This is the fixed casing of the joint that turns a robot's upper arm. We need 2 a year. Depths count from its top face, which is screwed under a 12 mm plate by four M4 x 20 at (±42, ±13) mm from the axis.

Inside, from the top, come a motor cover 60 across and 7 thick, then a gear ring 60 across and 6.5 thick. Twelve M3 on a 54 circle hold both. The gear's cup, 43 across, ends at 35. Two 30 x 42 x 7 angular contact bearings lie at 37 to 44 and 60 to 67, and their outer rings must be held apart. A 70 mm output flange turns 1 mm beyond the second bearing.

A hardened 4 x 16 pin must stand 5 out of the lower end, 30.5 from the axis, at 75 degrees from x on one arm and 105 on the other. The arm runs against it with up to 39 N m. The shoulder can bend the joint with 70 N m.

Every fit lies on one axis, so I turn the part from 6061 bar and cut the bores first. The 60 bore is 13.5 deep and ends in the ring's seat with its twelve threads. Below it a 45 bore clears the cup.

Both bearing seats are 42.02, so the outer rings slide in and are set in retaining compound. Between them a lip of 39 bore and 16 length keeps the rings apart.

The top flange is 104 across, because the M4 threads sit 44 from the axis and need metal outside them. From there the body tapers to an 82 nose, which leaves 8.5 mm outside the stop pin. The pin sees 39 / 0.0305 = 1.3 kN. It is pressed 11 deep into a 3.97 hole, and nothing else holds it. I drill both pin positions, so one part suits either arm.

The part in build123d (millimetres):

```python
"""Twist housing."""

import math
from collections import namedtuple
from build123d import *

AXES = {"shoulder pitch": (-50, 180, 0), "shoulder lift": (-20, 150, 8), "arm twist": (-110, 80, 0), "elbow": (0, 140, 21), "forearm twist": (-85, 85, 0),
        "wrist sway": (-45, 45, 0), "wrist flex": (-85, 85, -14), "spread": (-30, 30, 0), "strike": (-15, 45, 0), "curl": (0, 90, 15),
        "thumb sweep": (-52, 78, 0), "thumb strike": (0, 40, 5), "hip swivel": (-35, 35, -2), "hip pitch": (0, 100, 67.5), "knee": (0, 110, 67.5), "ankle": (-30, 30, -9)}
PITCH = {2: 0.4, 2.5: 0.45, 3: 0.5, 4: 0.7, 5: 0.8, 6: 1, 8: 1.25, 10: 1.5, 12: 1.75}
LEAD_IN = 0.5
RING_PLAY = 0.02
BEARINGS = {"683": (3, 7, 3), "686": (6, 13, 5), "688": (8, 16, 5), "6900": (10, 22, 6), "6801": (12, 21, 5), "6802": (15, 24, 5),
            "6805": (25, 37, 7), "6806": (30, 42, 7), "6808": (40, 52, 7), "71805": (25, 37, 7), "71806": (30, 42, 7), "71808": (40, 52, 7)}
Gear = namedtuple("Gear", "size ring ring_w ring_pcd ring_m screws teeth_d cup boss boss_t boss_bore boss_pcd boss_m boss_screws hub hub_h cover neck neck_h "
                          "bearing input_bearing trunnion rated peak grams")
GEAR_17 = Gear(17, 60, 6.5, 54, 3, 12, 43.2, 21.5, 27, 4, 11, 19, 5, 6, 19, 4.5, 7, 25, 9, "6806", "688", "6805", 24, 54, (75, 35, 50))
GEAR_14 = Gear(14, 50, 6, 44, 3, 6, 35.6, 18.5, 23, 3, 11, 17, 3, 6, 15, 4.5, 6, 18, 6, "6805", "686", None, 7.8, 28, (45, 20, 28))
CUP_ROOM, LEAST_LIP = 1.5, 1.5  # under a cup, and the thinnest lip behind an output bearing
Unit = namedtuple("Unit", "name gear length paired flange flange_t pcd m pilot")
TWIST_UNIT = Unit("Twist", GEAR_17, 75, True, 70, 7, 48, 5, 20)
HINGE_UNIT = Unit("Hinge", GEAR_17, 74.5, False, 68, 7, 48, 5, 20)
FOREARM_UNIT = Unit("Forearm", GEAR_14, 56, True, 56, 6, 36, 4, 16)
RELIEFS = {TWIST_UNIT: (30.5, {"arm twist": 90}), HINGE_UNIT: (30, {"elbow": 90, "knee": 270}), FOREARM_UNIT: (24, {"forearm twist": 0})}
STOP_PIN = 4
STOP_PIN_L = 16
STOP_REACH = 5
STOP_SEAT = STOP_PIN - 0.03  # reamed undersize: nothing but its press fit holds the pin


def polar(r, angle):
    return r * math.cos(math.radians(angle)), r * math.sin(math.radians(angle))


def circle_of(d, count, start=45):
    return [polar(d / 2, start + 360 * k / count) for k in range(count)]


def corners(x, y):
    return [(x, y), (-x, y), (-x, -y), (x, -y)]


CRADLE_MOUNT = corners(42, 13)
HANGING = (Align.CENTER, Align.CENTER, Align.MAX)


def top(z):
    return Pos(0, 0, z)


def section(*points):
    """Half of a turned piece, from (diameter, z) corners; a third number chamfers that corner."""
    spots, outline = [Vector(p[0] / 2, p[1]) for p in points], []
    for k, point in enumerate(points):
        here = spots[k]
        outline += [here + (other - here).normalized() * point[2] for other in (spots[k - 1], spots[(k + 1) % len(spots)])] if len(point) > 2 else [here]
    with BuildSketch(Plane.XZ) as sketch:
        Polygon(*outline, align=None)
    return sketch.sketch


def holes(face, points, d, depth):
    with Locations(face), Locations(*points):
        Cylinder(d / 2, depth, align=HANGING, mode=Mode.SUBTRACT)


def tapped(face, points, m, depth):
    """Blind threads, with the core drilled three pitches further."""
    holes(face, points, m, depth)
    holes(face, points, round(m - PITCH[m], 2), depth + 3 * PITCH[m])


def slip_d(number):
    return BEARINGS[number][1] + RING_PLAY


def seat_z(gear):
    return -gear.cover - gear.ring_w


def cup_z(gear):
    return seat_z(gear) - gear.cup


def nose_z(unit):
    return unit.flange_t + 1 - unit.length


def ring_screws(gear):
    return circle_of(gear.ring_pcd, gear.screws, 180 / gear.screws)


def gear_room(unit):
    """Bores a housing for its ring, cup and output bearings."""
    gear, nose = unit.gear, nose_z(unit)
    outside, width = slip_d(gear.bearing), BEARINGS[gear.bearing][2]
    room, lip = math.ceil(max(gear.teeth_d + 1.2, round(outside) + 1 if unit.paired else 0)), round(outside) - 3
    floor = max(cup_z(gear) - CUP_ROOM, nose + width + LEAST_LIP)
    inner = [(outside, floor), (outside, floor - 0.5 - width), (lip, floor - 0.5 - width)] if unit.paired else [(lip, floor)]
    revolve(section((0, 0), (gear.ring + 2 * LEAD_IN, 0), (gear.ring, -LEAD_IN), (gear.ring, seat_z(gear)), (room, seat_z(gear)), (room, floor), *inner,
                    (lip, nose + width), (outside, nose + width), (outside, nose + LEAD_IN), (outside + 2 * LEAD_IN, nose), (0, nose)), axis=Axis.Z, mode=Mode.SUBTRACT)
    tapped(top(seat_z(gear)), ring_screws(gear), gear.ring_m, 2.5 * gear.ring_m)


def stop_spot(unit, kind, way):
    """Where a stop pin stands in its housing; way is 1 if it runs anticlockwise over the flange as the axis turns forward."""
    (r, middles), (low, high, _) = RELIEFS[unit], AXES[kind]
    return polar(r, middles[kind] - way * (low + high) / 2)


def stop_holes(unit, kind, *ways):
    depth = STOP_PIN_L - STOP_REACH
    holes(top(nose_z(unit) + depth), [stop_spot(unit, kind, way) for way in ways], STOP_SEAT, depth)


def drum(unit, outline):
    """A turned housing: its outline from the input face to the nose, bored for its unit."""
    revolve(section((0, outline[0][1]), *outline, (0, nose_z(unit))), axis=Axis.Z)
    gear_room(unit)


with BuildPart() as housing:
    drum(TWIST_UNIT, [(104, 0, 1), (104, -12, 1), (98, -12), (98, -17), (82, -32), (82, nose_z(TWIST_UNIT), 1.5)])
    tapped(top(0), CRADLE_MOUNT, 4, 10)
    stop_holes(TWIST_UNIT, "arm twist", 1, -1)  # one for each arm

result = housing.part
```
